Four posts hold a drone's battery tray above its hub plate, with the electronics in between.

- Quantity: 20 a year.
- The tray's underside is 45 mm above the plate. All four posts must match, or the tray twists.
- Each end is fixed by an M3 × 8 button-head screw that comes through 1.5 mm sheet. The two screws lie on the post's axis.
- The tray carries two packs of 0.82 kg. At 3 g they push sideways with 48 N in all, or 12 N on each post.
- The screws are undone whenever the hub is serviced, so the threads must last.
- Dry outdoor use. Every gram counts.

A plain turned rod does this job: 45 mm long and 7 mm across, in 6061-T6. Round an M3 thread that leaves a 2 mm wall.

Even if a post bends as a free cantilever, 12 N × 45 mm is 540 N mm. At the bored end that gives about 17 MPa, far below what the alloy bears. A thinner post would be strong enough, but it would leave less metal round the thread.

The screw reaches 6.5 mm into the post. I thread each end 8 mm deep and drill 10 mm, so the screw clamps the sheet before it runs out of thread and the tap has room for chips. The middle 25 mm stays solid.

Both ends are faced to length and chamfered 0.3 mm, so that no burr lifts the post off its seat.

CAD program (CadQuery, mm):

```python
"""Post."""

import cadquery as cq

M3 = 3
M3_CORE = 2.5
POST_D = 7
POST_L = 45
POST_THREAD, POST_DRILLED = 8, 10
LEAD_IN = 0.3


def tapped_hole(thread=POST_THREAD, drilled=POST_DRILLED):
    """A blind M3 hole, from the origin up."""
    return (
        cq.Workplane("XY")
        .circle(M3 / 2)
        .extrude(thread)
        .union(cq.Workplane("XY").circle(M3_CORE / 2).extrude(drilled))
    )


length = POST_L

hole = tapped_hole()
post = (
    cq.Workplane("XY")
    .circle(POST_D / 2)
    .extrude(length)
    .edges("%CIRCLE")
    .chamfer(LEAD_IN)
    .cut(hole)
    .cut(hole.rotate((0, 0, 0), (1, 0, 0), 180).translate((0, 0, length)))
)

result = post
```
